A 100 kg battery slides sideways out of a vehicle on two rails. Beside each rail a guide must stop it from tipping, and from leaving by accident. Distances run from the beam at the battery's back, heights from the frame's floor.
- Rail: 34 mm wide, 552 long. The guide is welded to the floor on the rail's outer side.
- The battery's foot is 4 thick and slides at height 14.3. It reaches 15 outward from the rail's middle.
- A dog at the foot's back end is 30 long and stands 10 above the foot, from 15 inward to 7 outward of the rail's middle.
- The dog pulls up with 600 N near full travel.
- An M8 cap screw, head 13, holds the foot at 410 on the rail's middle. It is turned from above.
- Travel must end before 440 mm, with a stop that can be removed.
- Left-hand and right-hand rails; 120 guides a year.

An angle does both jobs: its leg stands against the rail and its lip reaches over the dog. It is laser-cut from 4.76 mm S355 with one fold, and 500 mm long.

The lip's underside is at 29.8 mm, 1.5 mm above the dog, so the battery slides freely but can hardly tip. The lip ends 16 mm inward of the rail's middle and so covers the whole dog. 600 N at 23 mm from the leg, spread over some 60 mm of lip, gives about 60 MPa.

A 15 mm hole above the foot's screw passes its 13 mm head. An M8 thread in the lip at 470 mm takes a stop screw. The dog meets it after 470 − 4 − 30 = 436 mm of travel, and with the screw out the battery comes free. Both holes are repeated about the guide's middle, so one part serves left and right.

CAD program (FreeCAD, mm):

```python
"""Battery guide."""

import FreeCAD as App
import Part
from FreeCAD import Vector

T5 = 4.76
T10 = 9.53
THICK_BEND_R = 8
SIDES = (-1, 1)
FLOOR_Z = 45
FLOOR_TOP = FLOOR_Z + T5
BATTERY_FOOT = (870, 4)
BATTERY_DOG = (30, 22, 10)
BATTERY_RAIL_W = 34
STRIP = (548, 32)
BATTERY_Z, BATTERY_GUIDE_L, BATTERY_PLAY, GUIDE_WINDOW = FLOOR_TOP + T10 + T5, 500, 1.5, 15
BATTERY_SCREW_X = 410
CATCH_X = 470


def rod(d, z0, z1, at=((0, 0),)):
    """Round bars, or bores, along z."""
    return [Part.makeCylinder(d / 2, abs(z1 - z0), Vector(x, y, min(z0, z1))) for x, y in at]


def folded(path, t, r):
    """Section of a sheet whose middle follows the path, with bends of inside radius r."""
    points = [Vector(0, y, z) for y, z in path]
    edges = []
    for way in (points, points[::-1]):
        lefts = [Vector(1, 0, 0).cross(b - a).normalize() for a, b in zip(way, way[1:])]
        start = way[0] + lefts[0] * (t / 2)
        for p, a, b in zip(way[1:-1], lefts, lefts[1:]):
            turn = 1 if a.cross(b).x > 0 else -1
            centre = p + (a + b) * (turn * (r + t / 2) / (1 + a.dot(b)))
            radius = r if turn > 0 else r + t
            bend = [centre - v * (turn * radius) for v in (a, (a + b).normalize(), b)]
            edges += [Part.LineSegment(start, bend[0]).toShape(), Part.Arc(*bend).toShape()]
            start = bend[2]
        end = way[-1] + lefts[-1] * (t / 2)
        edges.append(Part.LineSegment(start, end).toShape())
        edges.append(Part.LineSegment(end, way[-1] - lefts[-1] * (t / 2)).toShape())
    return Part.Face(Part.Wire(edges))


GUIDE_LIP_Z = BATTERY_Z + BATTERY_FOOT[1] + BATTERY_DOG[2] + BATTERY_PLAY - FLOOR_TOP


def make_battery_guide():
    """Its lip holds the dog on the battery's foot down; a screw in the lip stops the dog before the battery leaves.

    Drawn on the floor about the rail's middle, with x = 0 at the guide's own middle, 250 from the beam; +y points outward."""
    leg, lip, middle = (BATTERY_RAIL_W + T5) / 2, GUIDE_LIP_Z + T5 / 2, BATTERY_GUIDE_L / 2
    section = folded([(leg, 0), (leg, lip), (-STRIP[1] / 2, lip)], T5, THICK_BEND_R)
    guide = section.translated(Vector(-middle, 0, 0)).extrude(Vector(BATTERY_GUIDE_L, 0, 0))
    for d, x in ((GUIDE_WINDOW, BATTERY_SCREW_X), (8, CATCH_X)):
        guide = guide.cut(rod(d, GUIDE_LIP_Z, GUIDE_LIP_Z + T5, [(s * (x - middle), 0) for s in SIDES]))
    return guide


result = make_battery_guide()
Part.show(result)
```
